A hand-cranked arm lifts a 68 kg catch on a small catamaran, and turns between two hanging plates, 50 a year. Take the pivot axis as datum. Each plate hangs from two 40 mm wide aluminium tubes, whose undersides are 102 mm above it and whose middles are 95 and 295 mm aft. It holds a pressed-in bush of 36.1 mm (1.2 kN, but 3.7 kN when someone cranks against the lock) and an M10 link pin 40 mm aft and 75 below. Either plate may also have to take an M20 × 1.5 locking plunger, 70 mm out and 35 degrees above forward (3.7 kN), and the gearbox's M10 anchor, 197 mm aft and 35 above (1.3 kN). A 25 mm webbing strap is tied to it 305 mm aft, just under the tube. Expect salt spray.

The load hangs ahead of both tubes, so the plate is welded to the two of them. Their 200 mm spacing takes the arm's moment as a push and a pull; the front tube alone would be twisted.

The outline is laser-cut from 8 mm 6061-T6, which gives the M20 × 1.5 thread five turns. A locknut backs the plunger. Every plate has all the holes, so one part serves both sides.

Laser-cut holes aren't accurate enough for a press fit. The 36 mm bush seat is therefore bored on the mill, and the 10.2 mm pin holes and the thread are made in a jig located from it. That keeps link, lock and anchor true to the pivot.

A window between the anchor and the pivot saves weight. The strap's slot is 34 × 8 mm, which passes the 25 mm webbing.

The part in CadQuery (millimetres):

```python
"""Pivot lug. Hangs from the middle and the front crossmember, which share the arm's moment; the pivot is its origin.
Drawn lying flat: X points forward, Y up."""

import math
import cadquery as cq

PLATE = 8
TUBE = 40
FRAME_TOP = 812
FRAME_UNDER = FRAME_TOP - TUBE
FRONT_X = 685
PIVOT_X = 780
PIVOT_Z = 670
PIVOT_SEAT = 36
ANCHOR_R = 200
ANCHOR_AT = 170
LOCK_R = 70
LOCK_AT = 35
LOCK_M = 20
LINK_AT = (-40, -75)
LASHING_X, LASHING_Z, LASHING_SLOT = 475, 742, (34, 8)
SNUG_M10 = 10.2  # holes of the bolts that carry pivots


def polar(radius, angle):
    return radius * math.cos(math.radians(angle)), radius * math.sin(math.radians(angle))


def outline(*corners):
    """A polygon through (x, y) or (x, y, corner radius)."""
    points = [c[:2] for c in corners]
    sketch = cq.Sketch().polygon(points + points[:1])
    for c in corners:
        if len(c) > 2 and c[2]:
            corner = cq.selectors.NearestToPointSelector((c[0], c[1], 0))
            sketch = sketch.reset().vertices(corner).fillet(c[2])
    return sketch.reset()


LUG_TAP, ANCHOR = polar(LOCK_R, LOCK_AT), polar(ANCHOR_R, ANCHOR_AT)

top, front, aft, (x, z) = FRAME_UNDER - PIVOT_Z, FRONT_X + TUBE / 2 - PIVOT_X, LASHING_X - PIVOT_X - 30, LINK_AT
shape = outline((aft, top, 6), (aft, top - 48, 10), (x - 4, z - 28, 24), (40, -36, 40), (82, 22, 20), (82, 66, 20), (front, top))
window = outline((ANCHOR[0] + 35, top - 24, 8), (ANCHOR[0] + 35, 0, 8), (x - 35, -46, 8), (x - 35, top - 24, 8))

result = (
    cq.Workplane("XY")
    .placeSketch(shape)
    .extrude(PLATE)
    .cut(cq.Workplane("XY").placeSketch(window).extrude(PLATE))
    .faces(">Z")
    .workplane(origin=(0, 0, PLATE))
    .pushPoints([(LASHING_X - PIVOT_X, LASHING_Z + LASHING_SLOT[1] / 2 - PIVOT_Z)])
    .slot2D(*LASHING_SLOT)
    .cutThruAll()
    .pushPoints([(0, 0)])
    .hole(PIVOT_SEAT)
    .pushPoints([LINK_AT, ANCHOR])
    .hole(SNUG_M10)
    .pushPoints([LUG_TAP])
    .hole(LOCK_M)
)
```
